Where the moving stem leaves a vacuum switch, a small ring has to centre the bellows and hold the stem's plastic guide.

Datum: the outer face of the end cap. The cap is 0.7 mm thick with a 21.5 mm hole. Directly behind it is the bellows, also 21.5 mm inside, with a plain cuff 1.5 mm long. The guide comes in from outside once the furnace work is done. It has a 19.8 mm sleeve and a head 22.3 mm across and 2 mm high, and wants a film of adhesive 0.1 mm thick all round.

The guide may pass on 10 N m of torque and 90 N of outward pull. A link clamp moves close by, so stay within 4 mm of the datum. Cap and bellows are brazed in a vacuum furnace. 60,000 a year are needed.

Two things must line up here, the bellows and the guide, so spigot and bore are turned in one chucking, from 304L tube. The steel withstands the furnace and brazes well once nickel-plated.

The spigot is 21.3 mm and 2.2 mm long: 0.7 mm for the cap and 1.5 mm for the bellows cuff, with 0.1 mm of braze gap all round. The ring outside is 25.5 mm across and 3.2 mm high, which gives a braze land 2 mm wide on the cap.

Inside is a stepped seat. A 20 mm bore takes the sleeve, and a counterbore of 22.5 mm, 2 mm deep, takes the head. Both leave the 0.1 mm film. The bonded walls add up to about 350 mm², so 90 N puts only 0.26 MPa into the adhesive. The torque governs: 10 N m at a mean radius of 10.5 mm is 950 N along the walls, or 2.7 MPa. A heat-resistant epoxy holds several times that on clean nickel-plated steel. The guide's side is the weak one: on smooth PBT, epoxy may hold only 2 to 5 MPa. Twelve flutes round the guide's head, each 1.2 mm wide, add grip, but they offer only 29 mm² of epoxy in shear; alone they would load it to 31 MPa, about all it can take. So the 10 N m is not yet proven on the plastic: roughen the guide's walls before bonding, and twist glued samples to 10 N m at working heat before release.

The spigot's wall is 0.65 mm. The outer edge has a 1.2 mm radius, and one side carries a 90 degree notch, 1.3 mm deep.

CAD program (CadQuery, mm):

```python
"""Collar."""

import cadquery as cq

BRAZE_PLAY = 0.2  # on the diameter of a brazed socket
EDGE = 0.3
CAP_T = 0.7
COLLAR_D, COLLAR_H, COLLAR_R = 25.5, 3.2, 1.2
COLLAR_BORE, HEAD_D, HEAD_H = 20, 22.5, 2  # the stepped seat of the guide
NOTCH_H = 1.3  # a vee of 90 degrees
BELLOWS_BORE = 21.5
CUFF_L = 1.5  # its ends are brazed over spigots on stem and collar

notch = (
    cq.Workplane("YZ", origin=(0, 0, COLLAR_H))
    .polyline([(0, -NOTCH_H), (NOTCH_H, 0), (-NOTCH_H, 0)])
    .close()
    .extrude(COLLAR_D)
)

collar = (
    cq.Workplane("XY")
    .circle(COLLAR_D / 2)
    .extrude(COLLAR_H)
    .faces(">Z")
    .edges()
    .fillet(COLLAR_R)
    .faces("<Z")
    .workplane()
    .circle((BELLOWS_BORE - BRAZE_PLAY) / 2)
    .extrude(CAP_T + CUFF_L)
    .faces(">Z")
    .workplane()
    .cboreHole(COLLAR_BORE, HEAD_D, HEAD_H)
    .edges("%CIRCLE")
    .filter(lambda e: abs(2 * e.radius() - COLLAR_BORE) < 0.01)
    .edges(">Z")
    .chamfer(EDGE)
    .cut(notch)
)

result = collar
```
